This is the vacuum housing of a cold cathode gauge head, mounted on a KF25 port (ISO 2861: 40 mm flange, recess 26.2 × 2.5 mm, 15° taper, neck 28 mm at most). Heights count from the flange's face: a removable cathode cup, 23.8 mm across, and its 1 mm plate fill 28 to 48 mm and come out through the port; ring magnets with a bore of 32 ±0.6 mm rest on a 1.2 mm cap from 24 mm up; a 4 mm anode at 2.2 kV runs up the axis, and its insulator has a spigot of 17.8 mm from 71 to 81 mm with a 15 × 2 mm O-ring, then a flange 21.6 mm across and 2.9 mm thick. An M30 × 1.5 nut, tightened with 25 N m, seats at 84 mm. It works at 10⁻⁶ mbar and up to 70 °C; 500 a year.

Everything shares one axis, so the body is turned from one bar of 304, without welds to leak. It stays bare and is cleaned for vacuum.

From below, a 24 mm bore takes cup and plate, and a groove of 25.2 × 1.3 mm takes a standard circlip. A 10 mm bore leads on, with 3 mm round the anode. From above, an 18 mm bore squeezes the O-ring by 25%, and a cone opening to 19.4 mm leads it in.

The recess for the insulator's flange is 3.0 mm deep, so the nut seats on steel. It pulls 25 / (0.2 × 0.03) = 4.2 kN, or 18 MPa on the end face.

The barrel is 31.3 mm, under the smallest magnet bore. A 40 mm collar below it carries the magnets and has two milled flats, 36 mm across, to hold against the nut's torque. The 28 mm neck leaves 14 mm for the port's clamp. A relief of 27.7 mm ends the thread.

The model, in FreeCAD:

```python
"""Head body."""

from math import radians, tan

import FreeCAD as App
import Part
from FreeCAD import Vector

KF_D, KF_RIM, KF_RECESS, KF_RECESS_T, KF_TAPER, NECK = 40, 3, 26.2, 2.5, 15, 28  # KF25 of ISO 2861
BASE_Z = 24
COLLAR_T, BARREL, BODY_TOP = 5, 31.3, 84  # the barrel clears a sintered bore of 32 +-0.6
THREAD = 30
THREAD_L = 10
WAIST_D = 27.7
WAIST_L = 8
BORE = 24
CELL_Z = 29
CELL_H = 18
STEM_BORE = 10
CLIP_D = 25.2
CLIP_GROOVE = 1.3
CATHODE_T = 1
WELL_D = 18
WELL_Z = 66
LEAD_IN = (1.4, 2)
END_PLAY = 0.1
DISC_D = 22
DISC_T = 3
SPANNER = 36
KF_BACK = KF_RIM + (KF_D - NECK) / 2 * tan(radians(KF_TAPER))
CLIP_Z = CELL_Z - CATHODE_T - CLIP_GROOVE
BORE_TOP = CELL_Z + CELL_H + CATHODE_T + END_PLAY


def turned(*outline):
    """A round body from the corners (diameter, z) of its section."""
    points = [Vector(0, d / 2, z) for d, z in outline]
    section = Part.Face(Part.makePolygon(points + points[:1]))
    return section.revolve(Vector(0, 0, 0), Vector(0, 0, 1), 360)


def lead_in(bore, z):
    """The cone that takes an O-ring into a bore whose mouth is at z."""
    return Part.makeCone(bore / 2, (bore + LEAD_IN[0]) / 2, LEAD_IN[1], Vector(0, 0, z - LEAD_IN[1]))


collar, waist, seat = BASE_Z - COLLAR_T, BODY_TOP - THREAD_L - WAIST_L, BODY_TOP - DISC_T
body = turned((STEM_BORE, 0), (KF_D, 0), (KF_D, KF_RIM), (NECK, KF_BACK), (NECK, collar), (KF_D, collar),
              (KF_D, BASE_Z), (BARREL, BASE_Z), (BARREL, waist), (WAIST_D, waist), (WAIST_D, waist + WAIST_L),
              (THREAD, waist + WAIST_L), (THREAD, BODY_TOP - 1), (THREAD - 2, BODY_TOP), (STEM_BORE, BODY_TOP))
for d, z, height in ((KF_RECESS, 0, KF_RECESS_T), (BORE, 0, BORE_TOP), (CLIP_D, CLIP_Z, CLIP_GROOVE),
                     (WELL_D, WELL_Z, seat - WELL_Z), (DISC_D, seat, DISC_T)):
    body = body.cut(Part.makeCylinder(d / 2, height, Vector(0, 0, z)))
body = body.cut(lead_in(WELL_D, seat))
for y in (-SPANNER / 2 - COLLAR_T, SPANNER / 2):
    body = body.cut(Part.makeBox(KF_D, COLLAR_T, COLLAR_T, Vector(-KF_D / 2, y, collar)))

result = body.removeSplitter()
Part.show(result)
```
